Three button cells power the sound of a toy for one-year-olds. The door over them must open only with a tool, and its screw must stay with it.

Heights are from the lower edge of the recess, on its centre line; depths from the recess floor.
- Recess: 35.3 wide, 40.4 high, 2 mm deep, corners 2.6 mm.
- Two slots in the floor, 10 mm either side of centre and 6.6 wide, from 34 to 43 mm high. They run under the recess's upper rim, whose underside is 0.15 mm above the floor.
- Brass M3 insert at 5.75 mm height, its mouth 6 mm below the floor.
- Screw: M3 x 14, head 5.6 mm across and 2.5 high, thread only on the last 5 mm, neck 2.2 mm. When tight, its tip is 11 mm below the floor.
- A notch in the housing, 9 mm wide, gives a fingernail access to the lower edge.
- Yearly need: 60,000.

One screw is enough if the other end hooks in. Two tongues, 6 mm wide, reach 2.5 mm past the door's upper edge and under the housing's rim; the door then swings shut. The plate is 35 x 40 x 2 mm and fills the recess flush, with 0.15 to 0.25 mm of gap at the recess floor.

The screw position asks for a head seat 3 mm above the recess floor, so the plate thickens there to a 3 mm boss. The boss is tapped M3. The screw's thread is driven through it once, and the 9 mm neck then slides 6 mm in it. The thread leaves the insert after 5 mm, so the screw comes free of the housing before it meets the door, and stays captive.

A collar 2.4 mm high surrounds the head, so that little fingers find no edge.

It is moulded in ABS, parted at the inner face, with the gate on the lower edge where the nail notch hides the scar. The hole is drilled and tapped afterwards.

The part in FreeCAD (millimetres):

```python
"""Battery door. Its tapped hole keeps the captive screw.

z runs up, with the recess's lower edge at z = 39.25; y runs outward, with the recess floor at y = 29; x = 0 is the centre line.
"""

import math
import FreeCAD as App
import Part
from FreeCAD import Vector

DOOR_X, DOOR_Z, DOOR_Y, DOOR_T, DOOR_SCREW_Z = 17.5, (39.5, 79.5), 29, 2, 45
TONGUE_X = 10
TONGUE_W = 6
TONGUE_L = 2.5
DOOR_SCREW = (3, 14, 5.6, 2.5)
DOOR_BOSS_T = 3  # tapped M3; the screw's neck slides 6 in it, and its thread leaves the insert after 5
OUTWARD = Vector(0, 1, 0)


def rectangle(x0, x1, z0, z1, r, y):
    """A wire with rounded corners, in x and z at the given y."""
    k = r * (1 - math.sqrt(0.5))

    def p(x, z):
        return Vector(x, y, z)

    return Part.Wire([
        Part.LineSegment(p(x0 + r, z0), p(x1 - r, z0)).toShape(),
        Part.Arc(p(x1 - r, z0), p(x1 - k, z0 + k), p(x1, z0 + r)).toShape(),
        Part.LineSegment(p(x1, z0 + r), p(x1, z1 - r)).toShape(),
        Part.Arc(p(x1, z1 - r), p(x1 - k, z1 - k), p(x1 - r, z1)).toShape(),
        Part.LineSegment(p(x1 - r, z1), p(x0 + r, z1)).toShape(),
        Part.Arc(p(x0 + r, z1), p(x0 + k, z1 - k), p(x0, z1 - r)).toShape(),
        Part.LineSegment(p(x0, z1 - r), p(x0, z0 + r)).toShape(),
        Part.Arc(p(x0, z0 + r), p(x0 + k, z0 + k), p(x0 + r, z0)).toShape(),
    ])


def prism(x0, x1, z0, z1, r, start, end, draft):
    """A rounded rectangle in x and z that narrows from start to end."""
    inset = abs(end - start) * math.tan(math.radians(draft))
    near = rectangle(x0, x1, z0, z1, r, start)
    far = rectangle(x0 + inset, x1 - inset, z0 + inset, z1 - inset, r - inset, end)
    return Part.makeLoft([near, far], True, True)


seat, r = DOOR_Y + DOOR_BOSS_T, DOOR_SCREW[2] / 2 + 0.4
top = seat + 2.4

door = prism(-DOOR_X, DOOR_X, *DOOR_Z, 2.5, DOOR_Y, DOOR_Y + DOOR_T, 2)

# guards the screw's head
boss = Part.makeCone(r + 1.7, r + 1.4, top - DOOR_Y - 1, Vector(0, DOOR_Y + 1, DOOR_SCREW_Z), OUTWARD)
boss = boss.makeFillet(0.5, [e for e in boss.Edges if abs(e.CenterOfMass.y - top) < 0.01])
boss = boss.cut(Part.makeCone(r, r + 0.1, top - seat, Vector(0, seat, DOOR_SCREW_Z), OUTWARD))

tongues = [
    prism(x - TONGUE_W / 2, x + TONGUE_W / 2, DOOR_Z[1] - TONGUE_L - 0.5, DOOR_Z[1] + TONGUE_L, 1, DOOR_Y, DOOR_Y - 1.7, 5)
    for x in (-TONGUE_X, TONGUE_X)
]
door = door.multiFuse([boss] + tongues).removeSplitter()
door = door.cut(Part.makeCylinder(DOOR_SCREW[0] / 2, DOOR_BOSS_T, Vector(0, DOOR_Y, DOOR_SCREW_Z), OUTWARD))

result = door.removeSplitter()
Part.show(result)
```
